This part joins the shaft, magnet ring and propeller of a small outrunner motor that turns at 28,000 rpm. Heights are from the motor's mounting face.

- Shaft: a 5.53 mm press seat above a 6.6 mm collar, whose top is at 13.9.
- Magnet ring: 28 mm outside, 26 mm bore, top face at 13.7.
- Propeller: seats at 16.5 on a face 11 mm across, clamped with 800 N.
- Magnets: 14 of 0.3 g, evenly spaced inside the ring, each 4.73 mm wide, tops at 12.65.
- Stator: 23 mm across, top at 12.4; its coils reach 13.6 between radii 7 and 10.4.
- Peak torque is 0.164 N m.
- The winding needs cooling air.
- We can't balance rotors, and the finished one may have only 0.04 g mm of unbalance.

Quantity: 12,000 a year.

Without a balancing machine the part has to run true as made. It is turned from aluminium 7075-T6, with the shaft bore and the ring's spigot cut in one chucking. The bore is 5.5 mm, a heavy press on the shaft: it stresses the hub to about 390 MPa, where the alloy yields near 500. The spigot is 26.03 mm, a light press that centres the ring; retaining compound holds it.

Under the spigot a comb 1 mm deep has 14 notches of 4.8 mm. A magnet can stray only 0.035 mm either way, and 0.3 g x 0.035 mm is 0.01 g mm; fourteen at random make about 0.02.

Six windows between radii 5.8 and 12 let air to the winding. The spokes between them are 1.6 mm wide and at least 1.3 mm deep. Even if each took its whole share of the torque, 27 N mm, as bending at its thinnest point, the stress would be about 50 MPa.

The roof's underside is at 13.9, level with the shaft's collar and 0.3 mm above the coils. Windows and comb are milled, then the part is anodised. A 10 µm film closes the bore and swells the spigot by about 0.01 mm, so they are turned to 5.51 and 26.02 mm; without that allowance the hub would yield round the shaft.

CAD program (CadQuery, mm):

```python
"""Bell top."""

import cadquery as cq

BELL_D = 28
RING_BORE = 26
RING_TOP = 13.7
POLES = 14
BELL_SPIGOT, BELL_ROOF_Z, BELL_RIM_Z, BELL_SEAT_Z, BELL_SEAT_D = 0.9, 13.9, 15, 16.5, 11
COMB_H, COMB_BORE, COMB_NOTCH = 1, 24.4, 4.8
SPOKES, SPOKE_W, WINDOW_FROM, WINDOW_TO, WINDOW_R = 6, 1.6, 5.8, 12, 1.1
BELL_BORE, PRESS = 5.5, 0.03
COLLAR_Z = BELL_ROOF_Z


def bell_windows():
    spokes = (
        cq.Workplane("XY")
        .polarArray(WINDOW_TO, 0, 360, SPOKES)
        .box(2 * WINDOW_TO, SPOKE_W, 3 * BELL_SEAT_Z)
    )
    return (
        cq.Workplane("XY")
        .circle(WINDOW_TO)
        .circle(WINDOW_FROM)
        .extrude(BELL_SEAT_Z)
        .cut(spokes)
        .edges("|Z")
        .fillet(WINDOW_R)
    )


BELL_TOP_SIDE = [(BELL_SEAT_D / 2, BELL_SEAT_Z), (BELL_SEAT_D / 2 + 0.5, BELL_SEAT_Z - 0.5), (BELL_D / 2 - 1.5, BELL_RIM_Z), (BELL_D / 2 - 0.6, BELL_RIM_Z), (BELL_D / 2, BELL_RIM_Z - 0.6),
                 (BELL_D / 2, RING_TOP)]


def comb_notches(z):
    """The room for the ends of the magnets, drawn on past both sides of the comb."""
    inner, outer = COMB_BORE / 2 - 0.5, RING_BORE / 2 + 2
    return (
        cq.Workplane("XY", origin=(0, 0, z))
        .polarArray((inner + outer) / 2, 0, 360, POLES)
        .rect(outer - inner, COMB_NOTCH)
        .extrude(COMB_H)
    )


spigot, foot = (RING_BORE + PRESS) / 2, RING_TOP - BELL_SPIGOT
tips = foot - COMB_H
bell = (
    cq.Workplane("XZ")
    .polyline([(BELL_BORE / 2, BELL_SEAT_Z), *BELL_TOP_SIDE, (spigot, RING_TOP), (spigot, tips + 0.2), (spigot - 0.2, tips), (COMB_BORE / 2, tips), (COMB_BORE / 2, foot),
               (WINDOW_TO - 1, BELL_ROOF_Z), (BELL_BORE / 2 + 0.2, COLLAR_Z), (BELL_BORE / 2, COLLAR_Z + 0.2)])
    .close()
    .revolve(360, (0, 0, 0), (0, 1, 0))
    .cut(bell_windows())
    .cut(comb_notches(tips))
)

result = bell
```
